Each ear of our toy astronaut ends in a round opening that needs a clean, seamless cover. The two shell halves meet in a plane through the ear's axis and close round the cover from front and back; no other fastening is planned.

Datum: ear axis, with z = 0 in the middle of the shells' groove and z pointing out of the head. The opening has a radius of 15.4. The groove has a radius of 17.2 and is 1.5 wide at its bottom, 1.8 at its mouth. At the front of the groove stands a key 1.6 wide and 0.8 high. The ear's end surface is at z 2.7 where it meets the opening.

A child may pull outward with 90 N. The cover must not rattle or turn. Each toy has two, so we need 100,000 a year.

The halves close round the part, so a flange is enough to hold it. I make it 1.3 thick with a radius of 17.0, which overlaps the opening by 1.6. Pulled with 90 N, its root of about 2π x 15.3 x 1.5 mm² sees 0.6 MPa in shear.

ABS matches the shells and moulds without slides, because the flange's inner edge is the parting line. The disc is a shallow dome, from z 3.0 at the rim to 4.0 in the middle, with a 2 mm wall hollowed from behind. Standing 0.3 proud with a rounded rim, it makes a deliberate step that hides small differences in height.

Sliding clearance would rattle. Four small crush ribs on the flange reach a radius of 17.4, which is 0.2 past the groove's, and are squeezed as the shells close. With two mouldings each good to 0.1 they still touch the groove at worst. A bite of only 0.04 could end up 0.16 short of it, and the cap would rattle. A notch 2.0 wide takes the key and stops the cap turning.

The part in FreeCAD (millimetres):

```python
"""Ear cap. z points out of the head."""

import math

import FreeCAD as App
import Part
from FreeCAD import Vector

WALL = 2.0
PLAY = 0.2  # between two mouldings, each good to 0.1
CRUSH, CRUSH_R = 0.2, 0.6  # the ribs' bite into the groove takes up the errors of both mouldings
EAR_R = 20
EAR_X = 68.3
EAR_CROWN = 1.7
EAR_HOLE_R, EAR_GROOVE_R, EAR_GROOVE_X, EAR_GROOVE, EAR_LEAN = 15.4, 17.2, 66, 1.5, 0.15  # groove for the cap
EAR_KEY = (1.6, 0.8)  # a key in the groove that keeps the cap from turning
LIP_PLAY = 0.1
ROUND = 0.6


def dome_radius(x, drop):
    """Radius of a dome that falls by drop at x from its axis."""
    return (x**2 + drop**2) / (2 * drop)


def arc(x, z, radius, start, end):
    """Arc about (x, z) in the XZ plane, its angles taken from +z towards +x."""
    return Part.Arc(*[Vector(x + radius * math.sin(a), 0, z + radius * math.cos(a))
                      for a in (start, (start + end) / 2, end)]).toShape()


r, flange, half = EAR_HOLE_R - LIP_PLAY, EAR_GROOVE_R - PLAY, (EAR_GROOVE - PLAY) / 2
rim, top = EAR_X + EAR_CROWN * (1 - r / EAR_R) - EAR_GROOVE_X + 0.3, EAR_X + EAR_CROWN - EAR_GROOVE_X

# the dome runs into the rounding of the rim
dome_r = dome_radius(r, top - rim)
turn = math.asin((r - ROUND) / (dome_r - ROUND))
round_z = top - dome_r + (dome_r - ROUND) * math.cos(turn)
dome = arc(0, top - dome_r, dome_r, 0, turn)
rounding = arc(r - ROUND, round_z, ROUND, turn, math.pi / 2)

under_x, under_z = r - 1.6, rim - WALL + 0.1
under_r = dome_radius(under_x, top - WALL - under_z)
under = arc(0, top - WALL - under_r, under_r, 0, math.asin(under_x / under_r))

side = Part.makePolygon([
    Vector(r, 0, round_z),
    Vector(r, 0, half + EAR_LEAN),
    Vector(flange, 0, half),
    Vector(flange, 0, -half),
    Vector(r - 1.4, 0, -half - EAR_LEAN),
    Vector(under_x, 0, under_z),
])
axis = Part.makeLine(Vector(0, 0, top - WALL), Vector(0, 0, top))
section = Part.Face(Part.Wire([dome, rounding] + side.Edges + [under, axis]))
cap = section.revolve(Vector(0, 0, 0), Vector(0, 0, 1), 360)

# four crush ribs, which the shells squeeze as they close, and a notch for the key
rib_x = EAR_GROOVE_R + CRUSH - CRUSH_R
ribs = []
for angle in (45, 135, 225, 315):
    a = math.radians(angle)
    ribs.append(Part.makeCylinder(CRUSH_R, 2 * half, Vector(rib_x * math.cos(a), rib_x * math.sin(a), -half)))
cap = cap.multiFuse(ribs).removeSplitter()

key_w, key_d = EAR_KEY[0] + 2 * PLAY, 2 * (EAR_KEY[1] + PLAY)
notch = Part.makeBox(key_w, key_d, 2 * EAR_GROOVE, Vector(-key_w / 2, -EAR_GROOVE_R - key_d / 2, -EAR_GROOVE))
cap = cap.cut(notch)

result = cap
Part.show(result)
```
